- Front end of a claw's pull line: it slides in a fixed nose and carries a three-armed spider.
- Datum: its rear face, claw open.
- A rod screws in from behind: M4, rolled 0.1 mm over size, 7 mm engaged.
- A spring, 6.6 mm outside and 4.8 mm inside, pushes on the rear face with 12 to 34 N. Round it is a housing of at least 8 mm bore.
- Nose: a 5.8 mm hole from 17 to 20 mm. The stem moves back up to 21.3 mm.
- The spider, two washers, an M5 nut and an M5 lock nut fill 76.8 to 93.7 mm and need 2.5 mm of setting each way.
- Loads: 252 N pull. If one finger catches, up to 240 N acts 26.5 mm off the axis.
- Outdoors; 50,000 a year.

Bending, not the pull, governs here, so it is made like a class 8.8 bolt: 23MnB4 wire, cold headed, thread rolled, hardened and zinc plated.

The rear is a boss of 7 mm, wide enough for the spring to bear on and for an M4 thread inside, tapped 0.1 mm over size to suit the rod. The boss and its cone end at 14 mm, 3 mm short of the nose. The 5 mm shank runs in the nose with 0.4 mm a side.

The M5 thread covers 74 to 97 mm. That leaves 2.8 mm behind the nuts and 3.3 mm ahead for setting, and the thread never reaches the guide.

The thread's root yields at about 4.1 N m. A caught finger could bring 6.4 N m if nothing else shares it. This is the weak spot and must be tested.

The part in FreeCAD (millimetres):

```python
"""Stem. The rod's stiff front end: it runs in the yoke's nose and carries the spider."""

import FreeCAD as App
import Part
from FreeCAD import Vector

STEM_D = 5
STEM_L = 97
BOSS_D, BOSS_L, BOSS_CONE = 7, 12, 2  # the stem's tapped end, on which the spring bears
THREAD_D = 4
THREAD_PITCH = 0.7
THREAD_IN = 7
TAP_OVERSIZE = 0.1  # M4 6H + 0.1: pitch diameter 3.65 to 3.76, for the rod's 3.63 as rolled and plated; no stock nut runs on the rod
TAP_DRILL, TAP_DEPTH, DRILL_DEPTH = THREAD_D - THREAD_PITCH + TAP_OVERSIZE, THREAD_IN + 1.5, THREAD_IN + 3.5

boss, shank = BOSS_D / 2, STEM_D / 2
profile = Part.makePolygon([
    Vector(0, 0, 0),
    Vector(boss, 0, 0),
    Vector(boss, 0, BOSS_L),
    Vector(shank, 0, BOSS_L + BOSS_CONE),
    Vector(shank, 0, STEM_L),
    Vector(0, 0, STEM_L),
    Vector(0, 0, 0),
])
stem = Part.Face(profile).revolve(Vector(0, 0, 0), Vector(0, 0, 1), 360)
stem = stem.cut(Part.makeCylinder(THREAD_D / 2, TAP_DEPTH))  # tapped M4, oversize
stem = stem.cut(Part.makeCylinder(TAP_DRILL / 2, DRILL_DEPTH))

result = stem
Part.show(result)
```
